Blocks hold transformer coils endwise between steel clamps; twelve share 9.6 kN at each end of the core, 800 N each. The gap from clamp flange to coil end is 45 mm, and measured from the core's middle plane the flange reaches from 58 to 118 mm, of which the first 10 mm are its rounded bend and the rest is flat, the core's face lies at 57 mm, and the coil shows two rings to press on, at 62 to 78 and 100 to 116 mm. Two blocks stand side by side, centred 40 mm left and right of the coil's middle, and winding leads come out between them at ±12 mm and need to bend forward. The clamps are earthed, the coils are tested at 3 kV and run hot; 7200 blocks a year.

One block has to press on both rings at once, or one winding could shift against the other in a short circuit. It is 50 mm deep and stands from 68 to 118 mm, so it covers the whole outer ring and 10 mm of the inner one. It stays on the flange and 11 mm clear of the core.

At 30 mm wide, two blocks leave 50 mm between them for the leads. The loaded area on the rings is 30 × (10 + 16) = 780 mm², which makes 800 / 780 = 1.0 MPa. The height is the gap itself, 45 mm, which is also the insulating distance from coil end to earthed clamp.

At 7200 a year a plain shape matters. GPO-3 laminate, a glass polyester, comes as bar; a 30 × 45 mm section is simply sawn every 50 mm, with no holes or steps. Clamping and the coil's varnish keep it in place. The grade's temperature rating has to be confirmed for the hot upper end.

The model, in build123d:

```python
"""Support block, upright. The origin is the middle of its lower face, 93 mm from the core's middle plane
and 40 mm to one side of the coil's middle; x runs along the core, y away from its middle plane or toward it."""

from build123d import *

PLATE = 4
FOOT_H = 80
LIMB = 110
WINDOW_H = 340
WINDING_H = 280
COLLAR = 20
CLAMP_H = 80
PAD_T = 5
MOUNT_H = 35
CORE_H = WINDOW_H + 2 * LIMB
BASE_TOP = FOOT_H + PLATE + MOUNT_H + PLATE
CORE_Z = BASE_TOP + PAD_T + CORE_H / 2
COIL_H = WINDING_H + 2 * COLLAR
COIL_Z = CORE_Z - COIL_H / 2
BLOCK_H = COIL_Z - BASE_TOP - CLAMP_H
UP = (Align.CENTER, Align.CENTER, Align.MIN)
length = 30
width = 50
thickness = BLOCK_H
corner = 0
holes = ()
d = 0

with BuildPart() as p:
    Box(length, width, thickness, align=UP)
    if corner:
        fillet(p.edges().filter_by(Axis.Z), corner)
    if holes:
        with Locations(*holes):
            Hole(d / 2)

result = p.part
```
